A suspension arm turns on a hollow journal that an M10 screw, tightened to 30 N m, clamps against a steel frame plate. This part is the inner half of that journal. Measure from the plate's face. The arm's mid-plane lies 19 mm out, where the part meets the tip of the outer half. The arm's hub is 28 wide about that plane. Its PTFE-lined bush has a 16 mm bore, is 12 long, and carries a flange 24 across and 1 thick on the hub's inner face. The arm needs 0.2 mm of end float on this side. The pivot carries about 850 N and a tilting moment of 50 N m, shared by two bushes with their middles 18 mm apart, and swings 3.5 degrees each way. Mopped floors splash it, and nobody will grease it. Two per robot, 2,000 a year.

A dry bush wants a smooth journal that doesn't rust, so I turn it from 303 stainless, which cuts freely. Turning, drilling and parting off take one set-up, which keeps shoulder and journal true to each other.

The journal is 15.96 mm for the 16 mm bore. It is 15.2 long: half the hub, the flange and 0.2 of float. The remaining 3.8 mm is a head of 23.95, which gives the bush's flange a face to run on and spreads the clamp load on the plate.

The bore is 10.2 for the M10 screw. At 30 N m the screw pulls about 15 kN. The smallest section is the tip, where a 0.5 mm lead-in leaves 94 mm²: 160 MPa, which the steel bears. Load and tilting moment put up to 425 + 50 / 0.018 = 3,200 N on a bush: 3,200 / (16 × 12) = 17 MPa, which a PTFE lining bears at so small a swing.

The model, in build123d:

```python
"""Pivot sleeve."""

from build123d import *

STEEL = 3
STRINGER_X = 107
CASTOR_X = 152
CASTOR_HOLES = 46
ROCKER_X = CASTOR_X - CASTOR_HOLES / 2
HUB_W = 28
PIVOT_HOLE = 10.2
PIVOT_BORE = 24
BUSH_BORE = 16
BUSH_FLANGE_T = 1
JOURNAL_D, SLEEVE_HEAD_D, END_PLAY = BUSH_BORE - 0.04, PIVOT_BORE - 0.05, 0.2
JOURNAL_L = HUB_W / 2 + BUSH_FLANGE_T + END_PLAY
INNER_SLEEVE_L = ROCKER_X - STRINGER_X - STEEL
LEAD_IN = 0.5
ON = (Align.CENTER, Align.CENTER, Align.MIN)
length = INNER_SLEEVE_L

with BuildPart() as sleeve:
    Cylinder(SLEEVE_HEAD_D / 2, length - JOURNAL_L, align=ON)
    chamfer(sleeve.edges().sort_by(Axis.Z)[-1], LEAD_IN)
    Cylinder(JOURNAL_D / 2, length, align=ON)
    chamfer(sleeve.edges().sort_by(Axis.Z)[-1], LEAD_IN)
    Hole(PIVOT_HOLE / 2)

result = sleeve.part
```
